- Closes the upper part of the cable duct at the back of a robot column, and comes off when cables are changed.
- Heights count from the seam with the cover below. The opening runs from there to the column's top, 2,160 mm up, and is 240 mm wide between two side walls.
- A steel bar, 25 mm wide and 6 mm thick, runs up each side of the opening. It can be drilled and tapped anywhere up to 2,140 mm. Its face lies 1.5 mm inside the rear edges of the walls.
- No load but its own weight and a leaning hand.
- Food dust settles here and is wiped off with a cloth, so no ledges.
- Build rate: 30 a year.

A cover that is wiped with a cloth and taken off now and then should be flat, light and free of paint that chips. It is laser cut from 1.5 mm stainless 304, which fills the bars' setback and ends flush with the walls. It weighs 2,159 x 238 x 1.5 x 7.9 x 10⁻⁶ = 6.1 kg, so one person can hold it.

The width of 238 mm leaves 1 mm at each wall. The lower edge stops 1 mm above the seam. Corners have a 2 mm radius.

Ten 5.5 mm holes for M5 screws lie over the middle of the bars, 107.5 mm to each side. There are five pairs, the outer ones 50 mm from the ends and the rest 515 mm apart. The bars back both long edges, so the sheet needs no folds to stiffen it.

CAD program (CadQuery, mm):

```python
"""Upper back cover.

y = 0 is its lower edge, 1 mm above the seam, and z = 0 is the face that lies on the bars.
The heights in the constants count from the floor, where the seam is at 1480.
"""

import cadquery as cq

CLEAR = {4: 4.5, 5: 5.5, 6: 6.6, 8: 9, 10: 11, 12: 13.5, 16: 17.5, 20: 22}
COVER_T = 1.5
FOOT_TOP = 425
COLUMN_INSIDE = 240
COLUMN_TOP = 3640
INSIDE_Y = COLUMN_INSIDE / 2
BACK_BAR_W, COVER_SEAM = 25, 1480
BOTH = (-1, 1)
COVER_SPANS = {"lower": (FOOT_TOP + 1, COVER_SEAM - 1, 3), "upper": (COVER_SEAM + 1, COLUMN_TOP, 5)}
COVER_BOLTS = {name: [low + 50 + k * (high - low - 100) / (count - 1) for k in range(count)] for name, (low, high, count) in COVER_SPANS.items()}


name = "upper"

low, high, _ = COVER_SPANS[name]
cover = (
    cq.Workplane("XY")
    .box(COLUMN_INSIDE - 2, high - low, COVER_T, centered=(True, False, False))
    .edges("|Z")
    .fillet(2)
    .faces(">Z")
    .workplane(origin=(0, 0, 0))
    .pushPoints([(j * (INSIDE_Y - BACK_BAR_W / 2), z - low) for z in COVER_BOLTS[name] for j in BOTH])
    .hole(CLEAR[5])
)

result = cover
```
